The brake pin in each joint needs something to keep it straight while a spinning wheel hits it from the side. One design must serve all three joint sizes, 1,200 pieces a year.

Datum: the pin's axis where it meets the fixed plate under it, with x pointing away from the motor shaft and height measured off the plate. The pin is 3.9 mm thick and lifts 2.2 mm; when set, its tip rests on the plate. The plate is 3 mm thick and has two M2 threads at x = 1, y = ±5.3 mm. The wheel's prongs pass between 0.3 and 1.8 mm high and reach x = −0.7. Other rotating parts above them come out to x = −2.3. A circuit board lies 7 mm above the plate. The wheel pushes the pin with 66 N along y and about 28 N outward. No lubrication.

This becomes a small bridge over the wheel: two 4 mm feet, 2.2 mm high, with the guiding block across them. Brass C360 lets the steel pin slide dry and mills cleanly from flat bar.

The pin runs in a reamed 4 mm bore from 2.2 to 6.6 mm above the plate, so the lifted pin's tip is level with the underside and clear of the prongs. A 0.5 mm cone leads the pin in.

A closed bore with a 1 mm wall would reach x = −3 and hit the rotating parts. So the block stops at x = −1 and its bore is open on that side. The opening is 3.5 mm wide and can't let a 3.9 mm pin out. The load goes sideways and outward, where there are walls of 1.2 and 1.0 mm.

The screw seats are cut down to 3.4 mm, so an M2 x 6 screw has 2.6 mm in the plate and its head stays below the top of the block.

The model, in OpenSCAD:

```openscad
// Brake pin guide. The plate lies at z = 0 and heights above it run along -z. The bore is open toward the motor shaft, by less than the pin is thick.

$fn = 96;

PLUNGER_D = 4;
BRAKE_STROKE = 2.2;
// a bridge over the wheel; its feet lie outward and sideways of the pin
PIN_GUIDE_L = 6.6;
PIN_GUIDE_W = 4;
PIN_GUIDE_FEET = [1, 5.3];
PIN_GUIDE_GRIP = 3.4;
CLEAR = 2.2;  // M2
HEAD = 3.8;  // M2, ISO 4762

r = PLUNGER_D / 2;
eps = 0.01;

module pin_guide_feet(z = 0) {
    for (side = [1, -1])
        translate([PIN_GUIDE_FEET[0], side * PIN_GUIDE_FEET[1], z])
            children();
}

module pin_guide_holes() {
    translate([0, 0, -PIN_GUIDE_L - eps])
        cylinder(d = PLUNGER_D, h = PIN_GUIDE_L + 2 * eps);
    pin_guide_feet(-PIN_GUIDE_L - eps)
        cylinder(d = CLEAR, h = PIN_GUIDE_L + 2 * eps);
}

difference() {
    union() {
        hull()
            pin_guide_feet(-PIN_GUIDE_L)
                cylinder(d = PIN_GUIDE_W, h = PIN_GUIDE_L - BRAKE_STROKE);
        pin_guide_feet(-PIN_GUIDE_L)
            cylinder(d = PIN_GUIDE_W, h = PIN_GUIDE_L);
    }

    // seats for the screws' heads
    pin_guide_feet(-PIN_GUIDE_GRIP - PIN_GUIDE_L / 2)
        cube([2 * PIN_GUIDE_W, HEAD + 0.4, PIN_GUIDE_L], center = true);

    pin_guide_holes();

    translate([0, 0, -PIN_GUIDE_L - eps])
        cylinder(r1 = r + 0.5 + eps, r2 = r, h = 0.5 + eps);
}
```
